Each foot of a toy robot has a small gear train, and I want one gear that serves on two of its shafts. That makes four per robot, 400,000 a year.

The teeth are module 0.5 with a 20 degree pressure angle. A 10-tooth pinion drives the gear from a shaft 9.55 mm away. The gear in turn drives a wheel of 28 teeth at 9.55 mm or, on the other shaft, one of 26 teeth at 9.05 mm. That wheel is 2 mm wide and starts 2.7 mm from the gear's input end. Pinions have a profile shift of +0.35, wheels of -0.35.

It turns on a fixed 2 mm steel pin, between two 4 mm bosses that are 5.6 mm apart. The faster shaft does 3,200 rpm. The slower one sees up to 18.5 mN m when the motor stalls. There's grease, but nobody will ever renew it.

The centre distances fix the teeth: 28 on the wheel and 10 on the pinion, so one gear fits both shafts. Shifting the pinion's profile by +0.35 leaves less undercut on its ten teeth.

The wheel is 2 mm wide and passes the next one 0.7 mm away. The pinion is 3.3 mm long and reaches past the next wheel on both sides. Together that's 5.3 mm, with 0.3 mm of end play.

At stall the pinion's teeth carry 18.5 / 2.5 = 7.4 N. Over 2 mm of width that gives about 25 MPa at the root, well within what acetal takes. Acetal also runs on a steel pin with little grease; the bore is 2.1 mm.

All teeth lie in one half of the mould, so wheel and pinion stay true to each other. The gate is sunk 0.6 mm into the wheel's face, 4.1 mm from the axis, where its stub can't rub on the boss.

The part in build123d (millimetres):

```python
"""Foot gear."""

import math
from build123d import *

WALL = 1.5
DRAFT = 1.0  # degrees
CORNER_R = WALL / 2
ROOT_R = 0.5
SHARP = 40  # faces that turn by more degrees than this meet in a corner
CURVE = -1  # in an outline, in place of a radius: the corner only steers a curve
BOSS_DRAFT = 0.7
GEAR_PIN_D = 2
LEAD_IN = 0.3  # at the mouths of bores
SHIFT, BACKLASH, GEAR_PLAY = 0.35, 0.06, 0.05
GATE_AT = (4.1, 0)
GEAR_BORE = GEAR_PIN_D + 0.1
WHEEL_D = 24
AXLE_Y = 14
FOOT_STAGES = [(0.5, 10, 25), (0.5, 10, 26), (0.5, 10, 28), (0.5, 10, 28)]  # from the axle to the motor, 51 : 1
FOOT_TRAIN = [112, 165, 195, 198]  # the way from each shaft to the next
GEAR_WIDTH = 2
PINION_WIDTH = 3.3


def slope(degrees):
    return math.tan(math.radians(degrees))


def polar(radius, degrees, centre=(0, 0)):
    return (centre[0] + radius * math.cos(math.radians(degrees)), centre[1] + radius * math.sin(math.radians(degrees)))


def flipped(outline):
    return [(-p[0], *p[1:]) for p in reversed(outline)]


def symmetric(outline):
    """The whole outline from its right half."""
    return outline + [p for p in flipped(outline) if p[0]]


def oblong(u0, u1, v0, v1, radius=0):
    return [(u0, v0, radius), (u1, v0, radius), (u1, v1, radius), (u0, v1, radius)]


def inset(outline, by):
    """The outline moved inward all round; corner radii follow."""
    corners = [Vector(*p[:2]) for p in outline]
    sense = math.copysign(1, sum(a.cross(b).Z for a, b in zip(corners, corners[1:] + corners[:1])))
    moved = []
    for i, here in enumerate(corners):
        come, go = (here - corners[i - 1]).normalized(), (corners[(i + 1) % len(corners)] - here).normalized()
        there = here + Vector(-come.Y - go.Y, come.X + go.X) * (sense * by / (1 + come.dot(go)))
        radius = outline[i][2] if len(outline[i]) > 2 else 0
        moved.append((there.X, there.Y, max(radius - by * math.copysign(1, sense * come.cross(go).Z), 0.15) if radius > 0 else radius))
    return moved


def contour(outline, place):
    """A closed wire through corners (u, v) or (u, v, radius); place(u, v) puts them in space."""
    corners, radii = [place(*p[:2]) for p in outline], [p[2] if len(p) > 2 else 0 for p in outline]
    turns = []
    for i, (here, radius) in enumerate(zip(corners, radii)):
        j = (i + 1) % len(corners)
        if radius == CURVE:
            a, b = ((here + corners[k]) / 2 if radii[k] == CURVE else corners[k] for k in (i - 1, j))
            turns.append((a, Edge.make_bezier(a, here, b), b))
        elif radius:
            back, on = (corners[i - 1] - here).normalized(), (corners[j] - here).normalized()
            half = math.radians(back.get_angle(on)) / 2
            a, b = here + back * (radius / math.tan(half)), here + on * (radius / math.tan(half))
            turns.append((a, Edge.make_three_point_arc(a, here + (back + on).normalized() * (radius / math.sin(half) - radius), b), b))
        else:
            turns.append((here, None, here))
    edges = []
    for (_, bend, end), (start, _, _) in zip(turns, turns[1:] + turns[:1]):
        edges += [bend] * bool(bend) + ([Edge.make_line(end, start)] if (end - start).length > 1e-6 else [])
    return Wire(edges)


def smoothed(rows, count):
    """Rows at even steps, on curves that pass through the given ones and never overshoot them."""
    steps = [math.hypot(b[0] - a[0], max(abs(q - p) for p, q in zip(a[1:4], b[1:4]))) for a, b in zip(rows, rows[1:])]
    rates = [[(q - p) / h for p, q in zip(a, b)] for a, b, h in zip(rows, rows[1:], steps)]
    slopes = [rates[0], *([2 * p * q / (p + q) if p * q > 0 else 0 for p, q in zip(a, b)] for a, b in zip(rates, rates[1:])), rates[-1]]
    out = []
    for i in range(count):
        s, k = i * sum(steps) / (count - 1), 0
        while k < len(steps) - 1 and s > steps[k]:
            s, k = s - steps[k], k + 1
        t, h = s / steps[k], steps[k]
        out.append([(1 + 2 * t) * (1 - t) ** 2 * a + t * (1 - t) ** 2 * h * p + t * t * (3 - 2 * t) * b + t * t * (t - 1) * h * q
                    for a, b, p, q in zip(rows[k], rows[k + 1], slopes[k], slopes[k + 1])])
    return out


def turned(profile, origin=(0, 0, 0), axis=(0, 0, 1), seam=None):
    """A solid of revolution from corners (radius, height) or (radius, height, corner radius)."""
    plane = Plane(origin, x_dir=seam, z_dir=axis)
    return Solid.revolve(Face(contour(profile, lambda r, h: plane.from_local_coords((r, 0, h)))), 360, Axis(origin, axis))


def gathered(result):
    solids = result.solids()
    return solids[0] if len(solids) == 1 else Compound(list(solids))


def less(whole, *tools):
    return gathered(whole.cut(*tools))


def corners(solid, sense, where=lambda point: True, longer=0):
    """The sharp edges of a solid, its outside corners (sense 1) or its inside ones (-1), that lie from end to end where the test says."""
    borders = {}
    for face in solid.faces():
        for edge in face.edges():
            borders.setdefault(edge, []).append((face, edge))
    sharp = ShapeList()
    for (face, edge), (other, _) in (pair for pair in borders.values() if len(pair) == 2):
        if edge.length > longer and all(where(edge @ along) for along in (0, 0.5, 1)):
            first, second = face.normal_at(edge @ 0.5), other.normal_at(edge @ 0.5)
            if first.get_angle(second) > SHARP and sense * first.cross(second).dot(edge % 0.5) > 0:
                sharp.append(edge)
    return sharp


def cut(*solids):
    add(list(solids), mode=Mode.SUBTRACT)


class Half:
    """One side of a mould's parting plane. w runs out of the plane along the pull; u and v are the two other axes in the order x, y, z."""

    def __init__(self, axis, sign, parting=0):
        self.axis, self.sign, self.parting = "XYZ".index(axis), sign, parting
        self.pull = self.at(0, 0, 1) - self.at(0, 0, 0)

    def at(self, u, v, w=0):
        point = [u, v]
        point.insert(self.axis, self.parting + self.sign * w)
        return Vector(*point)

    def pad(self, outline, w0, w1, draft=DRAFT, true_at=None):
        """A prism that narrows along the pull (widens, if draft is negative); the outline holds at w0, or at true_at."""
        level = w0 if true_at is None else true_at
        return Solid.make_loft([contour(inset(outline, (w - level) * slope(draft)), lambda u, v: self.at(u, v, w)) for w in (w0, w1)], ruled=True)

    def peg(self, spot, diameter, w0, w1, draft=0):
        """A round pin or hole, of this diameter at w0."""
        plane, far = Plane(self.at(*spot, w0), z_dir=self.pull * math.copysign(1, w1 - w0)), diameter / 2 - (w1 - w0) * slope(draft)
        return Solid.make_cone(diameter / 2, far, abs(w1 - w0), plane) if draft else Solid.make_cylinder(diameter / 2, abs(w1 - w0), plane)

    def tube(self, spot, outer, bore, w0, w1=70):
        """A hollow boss whose wall thickens from its tip at w0 toward its root."""
        grown = abs(w1 - w0) * slope(DRAFT)
        return turned([(bore / 2, w0), (outer / 2, w0), (outer / 2 + grown, w1), (bore / 2 - grown, w1)], self.at(*spot), self.pull)

    def depth(self, solid, spot):
        """How far the solid reaches along the pull at that spot."""
        start = self.at(*spot)
        return max((point - start).dot(self.pull) for point, _ in solid.find_intersection_points(Axis(start, self.pull)))

    def seat(self, spot, w):
        """The place of a screw or pin that stands on this spot and looks along the pull."""
        return Location(Plane(self.at(*spot, w), x_dir=self.at(1, 0) - self.at(0, 0), z_dir=self.pull))

    def rib(self, outline, w0=-3, w1=70):
        """A rib that stands from the wall to w0; it is taken out of the room inside a shell."""
        return self.pad(outline, w0, w1, -BOSS_DRAFT, max(w0, 0))

    def above(self, solid, level=0):
        return less(solid, self.pad(oblong(-400, 400, -400, 400), level - 100, level, 0))

    def eased(self, room, radius=CORNER_R, beyond=0):
        """The room or cutter with those of its corners rounded that lie this far along the pull or farther."""
        edges = [edge for edge in corners(room, 1) if (edge @ 0.5 - self.at(0, 0)).dot(self.pull) > beyond + 0.01] if radius else []
        return room.fillet(radius, edges) if edges else room

    def post(self, spot, diameter, w0, w1, draft, radius=ROOT_R):
        """A peg that stands on a flat wall at w0, with the round at its root; the round ends a hair inside the wall."""
        near, far, foot = diameter / 2, diameter / 2 - (w1 - w0) * slope(draft), w0 - 0.02
        return turned([(0, foot - 0.3), (near + radius, foot - 0.3), (near + radius, foot), (near, foot, radius), (far, w1), (0, w1)], self.at(*spot), self.pull,
                      self.at(1, 0) - self.at(0, 0))

    def hull(self, rows, wall=0, ends=(True, True), across=False, level=None):
        """A smooth half body through rows (v, u0, u1, depth, fullness, fall, crest); with wall, the room inside it or, if negative, a larger body.
        ends: which are closed. across: the rows follow u in place of v."""
        rows = [[*r[:4], *(r[4] if isinstance(r[4], tuple) else (r[4], r[4])), r[5], r[6] if len(r) > 6 else (r[1] + r[2]) / 2] for r in rows]
        rows = smoothed(rows, 2 * len(rows) + 1)
        near = [(rows[max(k - 1, 0)], rows[min(k + 1, len(rows) - 1)]) for k in range(len(rows))]
        moved = []
        for row, (a, b) in zip(rows, near):
            steep = [min(math.hypot(1, (b[i] - a[i]) / (b[0] - a[0])), 3.2) for i in (1, 2, 3)]
            moved.append([row[0], row[1] + wall * steep[0], row[2] - wall * steep[1], row[3] - wall * steep[2], *row[4:], max(steep[:2])])
        if wall > 0:
            for way, closed in zip((1, -1), ends):
                moved = moved[::way]
                limit = moved[0][0] + way * (wall if closed else -0.8)
                inside = [r for r in moved[1:] if (r[0] - limit) * way > 0.3 * abs(moved[1][0] - moved[0][0])]
                a, b = moved[-len(inside) - 1], inside[0]
                moved = ([[p + (q - p) * (limit - a[0]) / (b[0] - a[0]) for p, q in zip(a, b)]] + inside)[::way]
        under, sections = 2 if wall > 0 else 1, []
        for v, u0, u1, depth, full0, full1, fall, crest, steep in moved:
            place = (lambda u, w: self.at(v - fall * w, u, w)) if across else (lambda u, w: self.at(u, v - fall * w, w))
            quarters = []
            for rim, full in ((u0, full0), (u1, full1)):
                rise = full * (depth + under)
                lean = math.copysign(rise * slope(1.3 * DRAFT) * steep, crest - rim)
                quarters.append([place(rim, -under), place(rim + lean, rise - under), place(crest + (rim - crest) * full, depth), place(crest, depth)])
            sections.append(Wire([Edge.make_bezier(*quarters[0]), Edge.make_bezier(*quarters[1][::-1]), Edge.make_line(quarters[1][0], quarters[0][0])]))
        return self.above(Solid.make_loft(sections), -(wall > 0) if level is None else level)

    def facets(self, levels, wall=0, ends=(True, True)):
        """A faceted half body, the same on both sides, through levels (v, fall, corners (u, w) from the parting to the middle); wall as for hull."""
        sections = []
        for k, (v, fall, corners) in enumerate(levels):
            a, b = levels[max(k - 1, 0)], levels[min(k + 1, len(levels) - 1)]
            steep = min(math.hypot(1, (b[2][-1][1] - a[2][-1][1]) / (b[0] - a[0])), 1.4)
            (u0, _), (u1, w1) = corners[:2]
            outline = inset(symmetric([(u0 + (u0 - u1) * 6 / w1, -6), *corners[1:]]), wall * steep)
            if wall > 0 and k in (0, len(levels) - 1):
                v += (wall if ends[k > 0] else -0.8) * (-1 if k else 1)
            sections.append(contour(outline, lambda u, w: self.at(u, v - fall * w, w)))
        return self.above(Solid.make_loft(sections, ruled=True), -(wall > 0))

    def button(self, centre, facing, radius, flare=0.3, height=9):
        """A round boss on a slanted wall, whose side follows the pull, and the dish in its face."""
        boss = Solid.make_loft([Wire.make_circle(r, Plane(Vector(centre) - self.pull * w, z_dir=facing))
                                for r, w in ((radius + flare * height, height), (radius, 0))], ruled=True)
        return boss, turned([(0, -0.7), (0.78 * radius - 1.3, -0.7), (0.78 * radius + 0.55, 0.3), (0, 0.3)], centre, facing)


UP = Half("Z", 1)


def lead_in(half, spot, bore, mouth, way):
    """The chamfer at the mouth of a bore that goes on along the pull (way 1) or against it (-1)."""
    return half.peg(spot, bore + 2 * LEAD_IN + 0.2, mouth - way * 0.1, mouth + way * (LEAD_IN + 0.1), way * 45)


def gear_face(module, teeth, shift):
    """Involute teeth of 20 degrees, the first along x."""
    pitch, press = module * teeth / 2, math.radians(20)
    base, tip, root = pitch * math.cos(press), pitch + module * (0.95 + shift), pitch - module * (1.25 - shift)

    def half_angle(radius):
        roll = math.acos(min(base / radius, 1))
        return math.degrees((module * (math.pi / 2 + 2 * shift * math.tan(press)) - BACKLASH) / (2 * pitch) + math.tan(press) - press - math.tan(roll) + roll)

    foot, edges = max(base, root), []
    flank = [foot, (foot + tip) / 2, tip]
    for k in range(teeth):
        middle, step = 360 / teeth * k, 360 / teeth
        rising, falling = ([polar(r, middle + way * half_angle(r)) for r in flank[::-way]] for way in (-1, 1))
        edges += [Edge.make_three_point_arc(*rising), Edge.make_line(rising[-1], falling[0]), Edge.make_three_point_arc(*falling)]
        gap = [falling[-1], *[polar(root, middle + half_angle(foot)), polar(root, middle + step - half_angle(foot))] * (foot > root),
               polar(foot, middle + step - half_angle(foot))]
        edges += [Edge.make_line(a, b) for a, b in zip(gap, gap[1:])]
    return Face(Wire(edges))


def centres(stage):
    module, pinion, wheel = stage
    return module * (pinion + wheel) / 2 + GEAR_PLAY


def meshed(stage, wheel_angle, way):
    """The angle at which a pinion, which lies that way from its wheel, meshes with it."""
    _, pinion, wheel = stage
    return way + 180 - (180 - wheel * (way - wheel_angle)) / pinion


AXLE = (AXLE_Y, WHEEL_D / 2)
FOOT_SHAFTS, FOOT_ANGLES = [AXLE], [0]
for stage, way in zip(FOOT_STAGES, FOOT_TRAIN):
    FOOT_SHAFTS.append(polar(centres(stage), way, FOOT_SHAFTS[-1]))
    FOOT_ANGLES.append(meshed(stage, FOOT_ANGLES[-1], way))


def facing(sign, x, spot, angle=0):
    """The place of a piece whose axis runs across the robot, toward +x or -x; its own x lies at this angle from +y."""
    return Pos(x, *spot) * Rot(angle, 0, 0) * Location(Plane((0, 0, 0), x_dir=(0, 1, 0), z_dir=(sign, 0, 0)))


wheel_stage = FOOT_STAGES[3]
pinion_stage = FOOT_STAGES[2]
wheel_width = GEAR_WIDTH
length = GEAR_WIDTH + PINION_WIDTH
gate = GATE_AT

with BuildPart() as part:
    extrude(gear_face(wheel_stage[0], wheel_stage[2], -SHIFT), wheel_width, (0, 0, 1))
    extrude(Plane.XY.offset(wheel_width) * gear_face(pinion_stage[0], pinion_stage[1], SHIFT), length - wheel_width, (0, 0, 1))
    cut(UP.peg(gate, 2, 0, 0.6, 10), UP.peg((0, 0), GEAR_BORE, 0, length), lead_in(UP, (0, 0), GEAR_BORE - LEAD_IN / 2, 0, 1))

result = part.part
```
